Each nozzle spindle of a placement head needs a mark that interrupts a light barrier once a turn, to give its zero angle. Design that mark. Datums are the spindle's vertical axis and the middle height of the barrier's slot.

It mounts on a flat of the spindle's brass tube. The flat is 3.3 from the axis, 3.56 wide, and runs from 1 below the datum height to 4 above it, with a shoulder at each end. The tube's wall is only 0.8 thick there and carries vacuum, so it must not be pierced.

The barrier's body spans 5 to 11.4 from the axis, with its centre plane at 8.2. Its slot is 5 high. The slot's mouth is level with the axis, and it runs 9 deep to the side. The sensing window is 2 × 0.8. The spindle turns at 1080 degrees a second. 1200 pieces a year.

The wall behind the flat can't take a screw, so the vane is bonded with epoxy and its shape must give the glue a face. I use an L of 0.5 mm 304 sheet, laser-cut and bent once with a 0.5 inside radius.

The leg is 5 high and fits between the flat's two shoulders. It is glued pushed up against the upper one, which sets its height; the bend's 1 mm outside radius stays 0.16 clear of the lower one. At 3.5 wide it just fits the 3.56 flat, whose plane sets its angle.

The blade points straight out at the leg's lower end. It runs 1.5 above the slot's lower wall and 3 below the upper one. Its tip is 9.6 from the axis, so it crosses the barrier's centre plane and reaches 5 mm into the slot there. Its corners still miss the slot's floor by 0.6.

The same 3.5 width is well over the window's 2 mm, so the beam is fully covered for part of each turn and gives a clean signal.

The model, in CadQuery:

```python
"""Index vane. The spindle's axis is z. The blade lies on z = 0, which is 1 below the middle of the barrier's slot, and points along x; the leg stands up against the air tube."""

import cadquery as cq

INDEX_VANE_T = 0.5
INDEX_VANE_R = 0.5
INDEX_VANE_LEG = 5
INDEX_VANE_TIP = 9.6
INDEX_VANE_W = 3.5  # covers the whole 2 x 0.8 window of the EE-SX674
INDEX_FLAT = 3.3  # the vane's leg lies on a flat this far from the axis, up against its shoulder

heel, knee = INDEX_FLAT, INDEX_FLAT + INDEX_VANE_T
vane = (
    cq.Workplane("XZ")
    .polyline([(heel, 0), (INDEX_VANE_TIP, 0), (INDEX_VANE_TIP, INDEX_VANE_T), (knee, INDEX_VANE_T),
               (knee, INDEX_VANE_LEG), (heel, INDEX_VANE_LEG)])
    .close()
    .extrude(INDEX_VANE_W / 2, both=True)
    .edges(cq.selectors.NearestToPointSelector((knee, 0, INDEX_VANE_T)))
    .fillet(INDEX_VANE_R)
    .edges(cq.selectors.NearestToPointSelector((heel, 0, 0)))
    .fillet(INDEX_VANE_R + INDEX_VANE_T)
)

result = vane
```
